Over the doorway of a server aisle, a bar between two posts 1,172 mm apart carries sliding doors of 600 N, which hang 34.5 mm in front of its front face; it may sag 1 mm. From its middle, the door track needs M6 threads along the front's mid-height at 39, 95, 474 and 530 mm either way, and panel brackets need them on top at 0 and ±450 mm, 22.5 mm each side of the centreline. Each end rests on a shelf with M6 screws from below, 32.5 and 58.5 mm from the post and 45 mm apart across. A bracket leg 66 mm wide rises 70 mm above the shelf against the post, its screw heads standing 9.8 mm off the post; the bar must drop over it and leave those screws within reach of an offset driver. The bar lies flush with posts 80 mm deep. 600 a year.

Doors hung in front twist the bar as well as bend it, so it has to be a closed section: 80 mm square S235 tube, 1.8 mm wall, flush with the posts. With all 600 N at midspan it sags about 0.17 mm.

It is sawn to 1,171.5 mm; the coat on the ends and posts takes up most of the 0.5 mm. A notch underneath each end, 12 mm long and 68 mm wide, passes the bracket's leg and screw heads. A second notch on top, 45 × 56 mm, admits the driver. The farther row of shelf screws lies beyond both notches, where the tube is closed again.

The thin wall cannot be tapped, so milled hexagonal holes take blind rivet nuts: eight in front, six on top and eight underneath. The nuts are set before powder coating.

The model, in CadQuery:

```python
"""Lower crossbar."""

from math import cos, radians, sin, sqrt
import cadquery as cq

WIDTH = 1332
TUBE, TUBE_R = 80, 5
WALL = 1.8
SPAN = WIDTH - 2 * TUBE
BAR_L = SPAN - 0.5  # the crossbars butt on the posts once both are coated
GAUGE = (-22.5, 22.5)  # two rows of fixings on a tube's face
HEX = {6: 9, 8: 11}
RELIEF_R, RELIEF_PAST = 1.5, 0.05  # corner reliefs let the sharp body in; its head hides them
NUT_HEAD = 0.5
TRACK_PAIRS, TRACK_GAUGE = (-502, -67, 67, 502), 56
TRACK_X = [pair + side * TRACK_GAUGE / 2 for pair in TRACK_PAIRS for side in (-1, 1)]
JOINT_W = 66
SHELF_ROWS = (32, 58)
DROP_NOTCH = (12, JOINT_W + 2)  # underneath: it drops over the bracket's leg and screw heads
TOOL_NOTCH = (45, 56)  # on top: an offset driver reaches those screws
NOTCH_R = 3
SILL_HOLES = (-450, 0, 450)


def grid(xs, ys):
    return [(x, y) for x in xs for y in ys]


FRONT = cq.Plane.named("XZ", origin=(0, -TUBE / 2, 0))
TOP = cq.Plane.named("XY", origin=(0, 0, TUBE / 2))
BOTTOM = cq.Plane(origin=(0, 0, -TUBE / 2), xDir=(1, 0, 0), normal=(0, 0, -1))
BAR_SCREWS = grid([side * (SPAN / 2 - NUT_HEAD - row) for side in (-1, 1) for row in SHELF_ROWS], GAUGE)
LOWER_NUTS = [
    (BOTTOM, 6, BAR_SCREWS),
    (FRONT, 6, grid(TRACK_X, [0])),
    (TOP, 6, grid(SILL_HOLES, GAUGE)),
]
NOTCHES = [(BOTTOM, *DROP_NOTCH), (TOP, *TOOL_NOTCH)]


def hexagon(radius):
    return [(radius * cos(radians(a)), radius * sin(radians(a))) for a in range(30, 390, 60)]


def relief_centre(flats):
    return flats / sqrt(3) + RELIEF_PAST - RELIEF_R


def nut_hole(flats):
    corners = hexagon(flats / sqrt(3))
    return (
        cq.Sketch()
        .polygon(corners + corners[:1])
        .push(hexagon(relief_centre(flats)))
        .circle(RELIEF_R)
        .reset()
        .clean()
    )


def tube(length, nuts):
    """Square tube with hexagonal holes for its rivet nuts."""
    bar = (
        cq.Workplane("XY")
        .box(length, TUBE, TUBE)
        .edges("|X")
        .fillet(TUBE_R)
        .faces("<X or >X")
        .shell(-WALL)
    )
    for wall, thread, places in nuts:
        holes = cq.Workplane(wall).pushPoints(places).placeSketch(nut_hole(HEX[thread])).extrude(-WALL)
        bar = bar.cut(holes)
    return bar


bar = tube(BAR_L, LOWER_NUTS)
for wall, length, width in NOTCHES:
    notches = (
        cq.Workplane(wall)
        .pushPoints([(-BAR_L / 2, 0), (BAR_L / 2, 0)])
        .rect(2 * length, width)
        .extrude(-WALL)
        .edges("|Z")
        .fillet(NOTCH_R)
    )
    bar = bar.cut(notches)

result = bar
```
